A plastic tray for two AA cells has to stay put on top of a toy car's flat chassis, and a child must be able to fit it without tools. This part joins the two.

Taking the tray's centre as datum:
- the tray's flat underside measures 29.6 mm along the car and 56 mm across it;
- the chassis below is flat, apart from two 4 mm holes on the centreline, 7 mm ahead and 5.7 mm behind, and two slots 3.4 mm wide, 18.4 mm to either side, that begin 13.5 mm behind; in each slot turns a gear, whose teeth come up through the chassis's top from 16.5 mm behind and stand up to 1.4 mm above it;
- nothing may show beyond the tray;
- the load is 0.5 N of tray and cells, and up to 20 N upward when a cell is pried out;
- it is used indoors, and 50,000 are needed a year.

Double-sided foam tape needs no holes, screws or waiting, and it evens out a slightly warped tray. A steel-rule die cuts it from the roll, which suits a flat shape.

I make it 29 x 48 mm. Along the car that leaves 0.3 mm at each edge of the tray's flat, and across it 4 mm at each end, so a child can set it a little crooked without it showing at the ends. The rear edge hangs 1 mm over the two slots and ends 2 mm ahead of the gears' teeth. Stuck on 2 mm too far back, the tape would touch them, so the kit's instructions must tell the child to stick the tape to the chassis first, in plain sight and clear of the gears, and then the tray, clear of them too. A pull of 20 N spread over nearly 1400 mm² is only about 15 kPa, if the tray lifts evenly; prying at one end loads the edge more, so the pad covers most of the flat.

The corners are rounded by 1 mm so they don't lift when the liner is peeled. The thickness is 0.5 mm.

The model, in FreeCAD:

```python
"""Holder pad."""

import FreeCAD as App
import Part
from FreeCAD import Vector

PAD, PAD_R = (29, 48, 0.5), 1  # double-sided foam tape

pad = Part.makeBox(*PAD, Vector(-PAD[0] / 2, -PAD[1] / 2, 0))
corners = [e for e in pad.Edges if abs(e.BoundBox.ZLength - PAD[2]) < 1e-3]
pad = pad.makeFillet(PAD_R, corners)

result = pad
Part.show(result)
```
